At two corners of an outdoor load carrier, an upright has to present an emergency stop 550 mm above the ground, facing diagonally outward, with an indicator lamp below it at 466 mm (lead in the middle, M3 screws 36 mm above and below), and keep a load deck lying at 715 mm from sliding off. The 10 mm floor has its underside at 310 mm and its corner cut off at 45 degrees, 39 mm along each edge, with M5 threads in both edges at mid-thickness, 19 and 47 mm from where each edge meets the cut; strips 6 mm thick stand behind the upright's sides with M5 holes at the same distances, 652 mm up. The stop switch has a 22 mm barrel and a locating lug, the robot may be 1,000 mm high, and ten uprights are needed a year.

A flat face at 45 degrees for the stop and two sides that lie on the floor's edges make a section with two bends. I fold it from 4 mm 5052: a middle face 57 mm wide and two legs of 60 mm, with an inside radius of 5 mm. The section is stiff for its weight and wraps the tub's corner.

The post runs from 307 to 880 mm, so it covers the floor's edge and stands 165 mm above the deck. Each leg has two 5.5 mm holes at the floor and two at the strips, eight screws in all.

The stop's hole is 22.3 mm with a notch 3.2 mm wide. The button releases by a twist, and without the notch the whole switch could turn in the sheet. The lamp needs a 6 mm lead hole and two M3 threads. Laser cutting makes all the holes before folding; the nearest to a bend, the stop's, ends 13 mm from it, so they stay round.

CAD program (CadQuery, mm):

```python
"""Stop post."""

import math
import cadquery as cq

CLEAR = {3: 3.4, 4: 4.5, 5: 5.5, 6: 6.6, 8: 9, 10: 11, 12: 13}  # ISO 273 clearance holes
HEAVY, HEAVY_R = 4, 5  # sheet thickness, inside radius of the bends
POST_CORNER, POST_LEG = 40, 60
POST_TOP = 880
POST_FOOT = 307
POST_SCREWS, POST_SCREW_Z = (22, 50), 652  # along each leg
FACET = POST_CORNER / math.sqrt(2)  # half the width of the middle facet
FLOOR_Z, FLOOR_T = 310, 10
FOOT_SCREW_Z = FLOOR_Z + FLOOR_T / 2
SWITCH_HOLE = 22.3
SWITCH_NOTCH = (3.2, 24.1 - SWITCH_HOLE / 2)
LAMP_SCREW = 36
LEAD_HOLE = 6
INDICATOR_Z = 466
STOP_Z = 550
SIDES = (1, -1)  # the two legs; also above and below the lamp's lead


def keyed_hole(notch):
    """The hole of a 22 mm switch, with the notch that keeps it from turning; it points up."""
    width, height = notch
    return (
        cq.Workplane("XZ", origin=(0, 0, STOP_Z))
        .circle(SWITCH_HOLE / 2)
        .extrude(-HEAVY)
        .moveTo(0, height / 2)
        .rect(width, height)
        .extrude(-HEAVY)
    )


def make_post(foot, foot_screws):
    """The folded post with the holes for its screws and its indicator."""
    tip = POST_LEG / math.sqrt(2)
    edge = HEAVY / math.sqrt(2)
    inner = FACET - HEAVY * math.tan(math.radians(22.5))
    post = (
        cq.Workplane("XY", origin=(0, 0, foot))
        .polyline([
            (-FACET - tip, tip), (-FACET, 0), (FACET, 0), (FACET + tip, tip),
            (FACET + tip - edge, tip + edge), (inner, HEAVY), (-inner, HEAVY), (-FACET - tip + edge, tip + edge),
        ])
        .close()
        .extrude(POST_TOP - foot)
        .edges("|Z").filter(lambda e: abs(e.Center().y - HEAVY) < 0.01).fillet(HEAVY_R)
        .edges("|Z").filter(lambda e: abs(e.Center().y) < 0.01).fillet(HEAVY_R + HEAVY)
    )
    for hand in SIDES:
        leg = cq.Plane(origin=(hand * FACET, 0, 0), xDir=(1, hand, 0), normal=(hand, -1, 0))
        screws = (
            cq.Workplane(leg)
            .pushPoints([(hand * along, POST_SCREW_Z) for along in POST_SCREWS]
                        + [(hand * along, FOOT_SCREW_Z) for along in foot_screws])
            .circle(CLEAR[5] / 2)
            .extrude(-HEAVY)
        )
        post = post.cut(screws)
    lead = cq.Workplane("XZ").moveTo(0, INDICATOR_Z).circle(LEAD_HOLE / 2).extrude(-HEAVY)
    lamp_screws = (
        cq.Workplane("XZ")
        .pushPoints([(0, INDICATOR_Z + s * LAMP_SCREW) for s in SIDES])
        .circle(3 / 2)
        .extrude(-HEAVY)
    )
    return post.cut(lead).cut(lamp_screws)


result = make_post(POST_FOOT, POST_SCREWS).cut(keyed_hole(SWITCH_NOTCH))
```
